- First gear of a finger drive in a robotic hand, on the motor's shaft.
- Shaft: 1.0 mm, with knurled ridges 1.09 over their tips where the gear sits.
- It drives a steel wheel of 23 teeth, module 0.3, pressure angle 25 degrees, profile shift -0.5, on an axis 4.8 mm away. The wheel's face runs from 0.15 to 1.05 mm below the motor plate.
- Another wheel turns 1.5 mm below that plate; keep clear of it.
- Torque 2.1 mN m continuously, 9.9 mN m for 3 s. Speed up to 27,300 rpm, in thin grease.
- The gear is fitted after the motor is on its plate.
- 2,000 a year.

The centre distance fixes the tooth count: 2 × 4.8 / 0.3 - 23 = 9. Nine teeth at 25 degrees would be undercut without a shift of about 0.2. I use +0.5, which matches the wheel's -0.5 and thickens the roots.

The tips are topped to 3.5 mm so that they don't run to a point. The root circle is 2.25, which leaves 0.6 mm of steel round the 1 mm bore.

The tooth force is small, 9.9 / 1.35 = 7.3 N, so quenched and tempered 42CrMo4 will do without case hardening. It also lets the shaft's ridges bite into the bore, and that grip carries the torque without a key. The teeth are hobbed on turned bar.

The gear is 1.05 mm long. It starts 0.05 under the plate, overlaps the wheel's whole face, and ends 0.4 above the wheel below.

The part in CadQuery (millimetres):

```python
"""Motor pinion. Its axis is z; the underside of the motor plate is at z = 2.85, and the motor is above it."""

import math
import cadquery as cq

MOTOR_SHAFT = 1
STAGES = [(0.3, 9, 23, -74), (0.3, 10, 30, 145), (0.3, 10, 30, 44), (0.3, 10, 39, -24.5), (0.4, 10, 38, -1)]  # 340.9 to 1
SHIFT, BACKLASH, PRESSURE = 0.5, 0.02, 25  # pinions are shifted out and wheels in; each gear is thinned by the backlash
TOPPED = 0.16  # modules taken off the pinions' tips, which leaves them a land of a quarter module or more
PINION_Z = [(1.75, 2.8), (0.15, 1.8), (-1.25, 0.2), (-3.55, -1.15), (-1.5, 2.75)]  # faces of the five pinions


def polar(r, degrees):
    return r * math.cos(math.radians(degrees)), r * math.sin(math.radians(degrees))


def level(z):
    return cq.Workplane("XY", origin=(0, 0, z))


def teeth(plane, module, count, shift, thinned=BACKLASH):
    """An involute spur gear with a tooth on +x."""
    pitch, angle, step = module * count / 2, math.radians(PRESSURE), 360 / count
    base, root, tip = pitch * math.cos(angle), pitch + module * (shift - 1.25), tip_d(module, count, shift) / 2
    involute = lambda r: math.tan(a := math.acos(min(base / r, 1))) - a
    half = lambda r: math.degrees((module * (math.pi / 2 + 2 * shift * math.tan(angle)) - thinned) / (2 * pitch) + involute(pitch) - involute(r))
    middle = (base + tip) / 2
    outline = plane.moveTo(*polar(root, -half(base)))
    for k in range(count):
        at = k * step
        outline = (
            outline.lineTo(*polar(base, at - half(base)))
            .threePointArc(polar(middle, at - half(middle)), polar(tip, at - half(tip)))
            .lineTo(*polar(tip, at + half(tip)))
            .threePointArc(polar(middle, at + half(middle)), polar(base, at + half(base)))
            .lineTo(*polar(root, at + half(base)))
        )
        if k < count - 1:
            outline = outline.lineTo(*polar(root, at + step - half(base)))
    return outline.close()


def tip_d(module, count, shift):
    return module * (count + 2 + 2 * shift - 2 * TOPPED * (shift > 0))


(module, count, *_), (low, high) = STAGES[0], PINION_Z[0]
pinion = teeth(level(low), module, count, SHIFT).extrude(high - low)
pinion = pinion.cut(level(low).circle(MOTOR_SHAFT / 2).extrude(high - low))

result = pinion
```
